Design a bellows suction cup that picks small rolls, 100 g at most, from among close neighbours, with a vacuum of 0.2 bar below atmosphere. It hangs from a spool: measured down from the spool's shoulder, a groove 17.5 mm across runs for 4.5 mm, followed by a 19 mm flange with a 20 degree nose, and an operator must be able to push the cup on by hand. It should give 15 mm in height without pressing harder than 8 N, stay under 35 mm wide at rest, leave a 10 mm way for air and touch food at -30 to +170 °C; we need 50,000 a year.

The spool sets the top and the close-packed rolls set the width. I use translucent food silicone of 45 Shore A, which covers the temperatures, and compression mould it.

A flat ring 2.2 mm thick snaps into the groove. Its 16 mm hole stretches 9% on the 17.5 mm groove, enough to seal without glue, and the spare groove length lets the ring spring back after the flange has rolled it inward. Under the ring the inside is 22.3 mm wide, which clears the flange by 1.6 mm all round.

Four crests, 30.5 mm across and 7.8 mm apart, give 18 mm of stroke once the lip lies flat; three would give only 14.5. The flanks are 1.0 mm thick to stay soft. A rim on each crest and a hoop inside each root keep the folds round under vacuum. The hoops leave a throat of about 17 mm. The lip is 30 mm across, so at rest it doesn't reach beyond the folds.

CAD program (FreeCAD, mm):

```python
"""Taper cup."""

import math

import FreeCAD as App
import Part
from FreeCAD import Vector


class TAPER:
    """The folds and the lip of one cup. Slopes are in degrees from the floor."""
    crest_d = 30.5  # over the rims
    rim_d = 1.8  # section of the rim on each crest
    pitch = 7.8  # from crest to crest
    flank = 40  # slope of the folds
    lowest = 8.5  # height of the lowest crest
    lip_d = 30
    lip_slope = 42
    lip_edge = 0.6  # height of the lip's edge
    throat_d = 17  # inside the hoops that back the roots of the folds


CRESTS = 4
WALL = 1.0  # of the flanks, which flex
ROOT_R = 0.6  # in the outer groove of a fold
CREST_R = 0.5  # in the inner groove of a fold
HOOP_H = 2.4  # a hoop inside each root keeps its fold round under vacuum, together with the rim
HOOP_R = 1
STRIP = 1.5  # inner groove over throat: the most that a hoop stretches as the cup is stripped off its core
BLEND_R = 0.5  # from a rim or hoop into its flanks
EDGE_R = 0.3  # edges of the necks
SOLE = 0.3  # width of the flat ring that a lip ends in
TAPER_HEIGHT = 40
TAPER_TOP_D = 23.5
TAPER_TOP_R = 0.8
TAPER_TOP_T = 2.2
TAPER_HOLE_D = 16


def slope(degrees):
    return math.tan(math.radians(degrees))


def crests(b):
    """Heights of the crests, from the lip up."""
    return [b.lowest + k * b.pitch for k in range(CRESTS)]


def roots(b):
    """(radius, height) where the outer faces meet under each crest: first lip and flank, then two flanks."""
    lip, flank = slope(b.lip_slope), slope(b.flank)
    lip_root = (b.lip_edge - b.lowest + lip * b.lip_d / 2 + flank * b.crest_d / 2) / (lip + flank)
    fold_root = (b.crest_d - b.pitch / flank) / 2
    return [(lip_root, b.lip_edge + lip * (b.lip_d / 2 - lip_root))] + [(fold_root, z - b.pitch / 2) for z in crests(b)[1:]]


def radial_wall(b):
    """A flank's wall, measured along the radius."""
    return WALL / math.sin(math.radians(b.flank))


def apex_r(b):
    """Radius at which the inner faces would meet behind a crest."""
    return b.crest_d / 2 - radial_wall(b)


def groove_r(b):
    """Radius of the floor of the inner groove behind a crest."""
    return STRIP * b.throat_d / 2


def groove(b, crest):
    """The lower and the upper corner of that floor."""
    half = (apex_r(b) - groove_r(b)) * slope(b.flank)
    return [(groove_r(b), crest - half, CREST_R), (groove_r(b), crest + half, CREST_R)]


def hoop(b, r, z):
    """The corners of the hoop inside the root at (r, z), from below. All hoops of a cup reach equally far in from their roots."""
    throat_r = b.throat_d / 2 + r - roots(b)[-1][0]
    foot_r = r - radial_wall(b) + HOOP_H / 2 / slope(b.flank)
    low, high = z - HOOP_H / 2, z + HOOP_H / 2
    return [(foot_r, low, BLEND_R), (throat_r, low, HOOP_R), (throat_r, high, HOOP_R), (foot_r, high, BLEND_R)]


def rounded(before, corner, after, radius):
    """Start, middle and end of the arc that rounds a corner."""
    u, v = (before - corner).normalize(), (after - corner).normalize()
    half = u.getAngle(v) / 2
    reach = radius / math.tan(half)
    middle = corner + (u + v).normalize() * (radius / math.sin(half) - radius)
    return [corner + u * reach, middle, corner + v * reach]


def blend(crest, rim_r, flank_end):
    """Points of the arc from a flank on to the rim at its crest."""
    centre = crest - Vector(rim_r, 0, 0)
    along = (flank_end - crest).normalize()
    foot = crest + along * (centre - crest).dot(along)
    junction = foot * 2 - crest
    if junction.x >= crest.x - EDGE_R:
        return [junction]  # a steep shoulder meets its rim in a plain corner
    gap = (foot - centre).Length
    out = (foot - centre).normalize()
    reach = math.sqrt((rim_r + BLEND_R) ** 2 - (gap + BLEND_R) ** 2)
    start = foot + along * reach
    blend_centre = start + out * BLEND_R
    end = centre + (blend_centre - centre).normalize() * rim_r
    middle = blend_centre + (start + end - blend_centre * 2).normalize() * BLEND_R
    return [start, middle, end]


def half_section(corners, rim_r=0):
    """The face between the axis and a run of corners (radius, height, rounding), from the floor up.

    A corner whose rounding is None is a crest with a rim of radius rim_r.
    """
    corners = [(0, 0, 0), *corners, (0, corners[-1][1], 0)]
    points = [Vector(r, 0, z) for r, z, _ in corners]
    turns = []  # each a point, or the points of a chain of arcs
    for i, (_, _, radius) in enumerate(corners):
        before, corner, after = points[i - 1], points[i], points[(i + 1) % len(points)]
        if radius is None:
            turns.append(blend(corner, rim_r, before) + [corner] + blend(corner, rim_r, after)[::-1])
        elif radius:
            turns.append(rounded(before, corner, after, radius))
        else:
            turns.append([corner])
    edges = []
    for i, turn in enumerate(turns):
        for k in range(0, len(turn) - 2, 2):
            edges.append(Part.Arc(turn[k], turn[k + 1], turn[k + 2]).toShape())
        edges.append(Part.LineSegment(turn[-1], turns[(i + 1) % len(turns)][0]).toShape())
    return Part.Face(Part.Wire(edges))


def skin(b, neck):
    """The solid outside of a cup: lip, folds and the corners of its neck, with a rim blended on to each crest."""
    corners = [(b.lip_d / 2, 0, 0), (b.lip_d / 2, b.lip_edge, 0)]
    for (r, z), crest in zip(roots(b), crests(b)):
        corners += [(r, z, ROOT_R), (b.crest_d / 2, crest, None)]
    section = half_section(corners + neck, b.rim_d / 2)
    return section.revolve(Vector(0, 0, 0), Vector(0, 0, 1), 360)


def air_way(b, neck):
    """The passage from the lip to the top opening; neck gives its corners from the top crest up."""
    # The inside follows the flanks at an even wall, with a hoop at each root and a shallow groove behind each crest
    corners = [(b.lip_d / 2 - SOLE, 0, 0)]
    for root, crest in zip(roots(b), crests(b)):
        corners += hoop(b, *root) + groove(b, crest)
    section = half_section(corners[:-1] + neck)
    return section.revolve(Vector(0, 0, 0), Vector(0, 0, 1), 360)


def mouth(cup):
    """The edge of a cup's top opening: rounded, it leads the fitting in."""
    return [
        e for e in cup.Edges
        if isinstance(e.Curve, Part.Circle)
        and abs(e.Curve.Radius - TAPER_HOLE_D / 2) < 1e-4
        and abs(e.CenterOfMass.z - TAPER_HEIGHT) < 1e-4
    ]


top, ceiling, crest = TAPER_HEIGHT, TAPER_HEIGHT - TAPER_TOP_T, crests(TAPER)[-1]
lean = (TAPER.crest_d - TAPER_TOP_D) / 2 / (top - crest)  # of the shoulder
outside = [(TAPER_TOP_D / 2, top, TAPER_TOP_R)]
inside = [
    (groove_r(TAPER), crest + (apex_r(TAPER) - groove_r(TAPER)) / lean, CREST_R),
    (apex_r(TAPER) - lean * (ceiling - crest), ceiling, CREST_R),
    (TAPER_HOLE_D / 2, ceiling, EDGE_R),
    (TAPER_HOLE_D / 2, top, 0),
]
cup = skin(TAPER, outside).cut(air_way(TAPER, inside))
cup = cup.makeFillet(EDGE_R, mouth(cup))

result = cup
Part.show(result)
```
